Please design the rib that braces a pedestal's posts against its foot plate. The posts' outer face and the foot's top meet at a right angle; take that corner as the datum. A weld bead with legs of up to 6 mm already runs along it. The foot's edge is 67.4 mm out from the posts' face. M20 screws stand 70 mm to the side of the rib's middle and need room for a socket.

The pedestal carries a robot whose arm reaches out and brakes hard, so it rocks both ways. Each rib takes up to 3.5 kN, up or down, along the post. It is welded in and painted with the pedestal. There are six on each robot: 600 a year.

A flat triangle on edge does this job, laser-cut from 6.35 mm S235 so that it welds to post and foot alike.

- **Base:** 62 mm, which stops about 5 mm short of the foot's edge and leaves room for the weld to run round the end.
- **Height:** 145 mm, more than twice the base, so that the load enters the post over a long seam. 3.5 kN over 137 x 6.35 mm is 4 MPa in shear.
- **Heel:** the inner corner is cut off at 45 degrees, 8 mm along each leg. It clears the 6 mm bead, so the rib seats on both faces without grinding.
- **Toes:** both tips end in 8 mm square edges. A sharp point would burn away under the arc.

The rib is thin sideways, so a socket reaches the screws 70 mm away.

CAD program (build123d, mm):

```python
"""Gusset."""

from build123d import *

PLATE_6 = 6.35
GUSSET = (62, 145, 8)
CUT = Mode.SUBTRACT


def outline(points, radius=0, voids=(), plane=Plane.XY):
    """A sketch of a polygon with round corners, less its voids."""
    with BuildSketch(plane) as sketch:
        for ring, mode in ((points, Mode.ADD), *((void, CUT) for void in voids)):
            turn = sum(a[0] * b[1] - a[1] * b[0] for a, b in zip(ring, [*ring[1:], ring[0]]))
            Polygon(*(ring if turn > 0 else ring[::-1]), align=None, mode=mode)
        if radius:
            fillet(sketch.vertices(), radius)
    return sketch.sketch


width, height, toe = GUSSET
with BuildPart() as part:
    extrude(outline([(toe, 0), (width, 0), (width, toe), (toe, height), (0, height), (0, toe)]), PLATE_6)  # the heel is sniped to clear the post's bead

result = part.part
```
